This is the crosspiece of an android's shoulder, between the shaft that swings the arm forward and the bearings on which it lifts sideways. Datum is where the two axes cross: x outward, y along the lifting axis, z up.

- Shaft: end face at x -12, 32 across, with an 11 mm bore for four servo leads and M4 threads at y ±7.8, z ±7.8.
- Bearings for 8 mm pins (g6, about 7.99), 5 wide, in the arm's two plates; their inner faces lie at y ±25.9, with a 0.8 shim between each and this part.
- A fixed gear wheel, y 18 to 25, with a 16 mm square bore.
- A cover that sits on a flat at z 15, with two M3 screws at x ±4.5.
- A slit rubber bush with a 9.2 bore, pressed into this part's cable bore from the arm's outer side once the leads are through.

The arm's servo case circles the lifting axis through 80 degrees, its nearest face 22.5 away. Stall torque on the wheel is 22 N m. 120 a year, half of them for each arm. The wheel lies at the back on both, so on the right arm x points inward and the shaft's end face lies at x 12.

Two crossing axes, a gear seat and a cable way in one small space call for a solid block. I mill it from sawn 6061-T6 bar, 24 x 30 in section and 50 long. Its corners swing at a radius of 19.2, so the servo's case passes them with 3 mm to spare.

One long pin would cut through the leads. Instead a hardened pin is pressed into each end, in a reamed hole 7.96 wide and 16 deep. Its floor stops 3.5 short of the 11 mm cable bore.

At one end the block is cut down to a square tenon of 16.03, and the wheel is pressed onto it. At stall the tenon sees about 30 MPa in torsion.

Four 4.5 holes run through along x for the M4 screws into the shaft. The cable bore is countersunk to 13 at both ends, so that its edge doesn't cut the leads on either arm. A countersink at x 12 alone would serve the left arm only: on the right arm it faces the shaft, and there the leads would be drawn over a sharp outer edge. Two blind M3 threads on top hold the cover.

The part in FreeCAD (millimetres):

```python
"""Shoulder yoke."""

import FreeCAD as App
import Part
from FreeCAD import Vector

X, Y, Z = Vector(1, 0, 0), Vector(0, 1, 0), Vector(0, 0, 1)
BOTH = (1, -1)


def flipped(points):
    return [(-p[0], *p[1:]) for p in points]


def pairs(*points):
    return [*points, *flipped(points)]


PITCH = {2: 0.4, 3: 0.5, 4: 0.7, 5: 0.8, 6: 1, 8: 1.25, 12: 1, 15: 1}
CLEAR = {2: 2.4, 3: 3.4, 4: 4.5, 5: 5.5, 6: 6.6, 8: 9}
LEAD_IN = 0.4


def bores(kind, d, spots, along, depth, blind=False, sink=0):
    """Holes that enter at spots: "plain", "tap" or "ream". sink is the diameter of a countersink."""
    return [(Vector(*p), along, d, depth, kind, blind, sink) for p in spots]


def drill(part, holes):
    """Cuts holes in part. A blind thread ends in three pitches of tap drill."""
    for at, along, d, depth, kind, blind, sink in holes:
        r = d / 2
        mouth = sink / 2 - r if sink else 0
        tool = Part.makeCylinder(r, depth - mouth, at + along * mouth, along)
        if sink:
            tool = tool.fuse(Part.makeCone(sink / 2, r, mouth, at, along))
        if kind == "tap" and blind:
            run_out = 3 * PITCH[d]
            core = (d - run_out / 3) / 2
            tool = tool.fuse(Part.makeCylinder(core, run_out, at + along * depth, along))
        part = part.cut(tool)
    return part


LARGE_HIGH, LARGE_NECK = 44, 1
SHOULDER_SQUARE = 16
SQUARE_PRESS = 0.03
PIVOT_D = 8
PIVOT_HOLE = 7.96
YOKE_HALF, YOKE_H, YOKE_BOLTS = 12, 30, pairs((7.8, 7.8), (7.8, -7.8))
PITCH_BORE = 11
ARM_GAP = 27  # half the room between the arm plates
ROLL_GEAR_Y = LARGE_HIGH - ARM_GAP + LARGE_NECK
GUARD_SCREWS = pairs((4.5, 0))


def square(side, over, y0, y1):
    """The seat that carries a wheel, from y0 to y1."""
    side += over
    seat = Part.makeBox(side, y1 - y0, side, Vector(-side / 2, y0, -side / 2))
    return seat.makeFillet(1, [e for e in seat.Edges if e.BoundBox.YLength > 1])


YOKE_L = ARM_GAP - 2  # half its length, between the shims
ROLL_PIN_DEEP = 16
YOKE_HOLES = (bores("plain", CLEAR[4], [(YOKE_HALF, y, z) for y, z in YOKE_BOLTS], X * -1, 2 * YOKE_HALF)
              + [h for s in BOTH for h in bores("plain", PITCH_BORE, [(s * YOKE_HALF, 0, 0)], X * -s, YOKE_HALF, sink=PITCH_BORE + 2)]  # from both ends, as the outer one is at x 12 on the left arm and at x -12 on the right
              + [h for s in BOTH for h in bores("ream", PIVOT_HOLE, [(0, s * YOKE_L, 0)], Y * -s, ROLL_PIN_DEEP, True, PIVOT_D + 2 * LEAD_IN)])
GUARD_TAPS = bores("tap", 3, [(x, y, YOKE_H / 2) for x, y in GUARD_SCREWS], Z * -1, 6, True)


def make_shoulder_yoke():
    yoke = Part.makeBox(2 * YOKE_HALF, ROLL_GEAR_Y + YOKE_L, YOKE_H, Vector(-YOKE_HALF, -YOKE_L, -YOKE_H / 2))
    yoke = yoke.fuse(square(SHOULDER_SQUARE, SQUARE_PRESS, ROLL_GEAR_Y, YOKE_L)).removeSplitter()
    yoke = yoke.makeChamfer(LEAD_IN, [e for e in yoke.Edges if e.CenterOfMass.y > YOKE_L - 0.01])
    return drill(yoke, YOKE_HOLES + GUARD_TAPS)


result = make_shoulder_yoke()
Part.show(result)
```
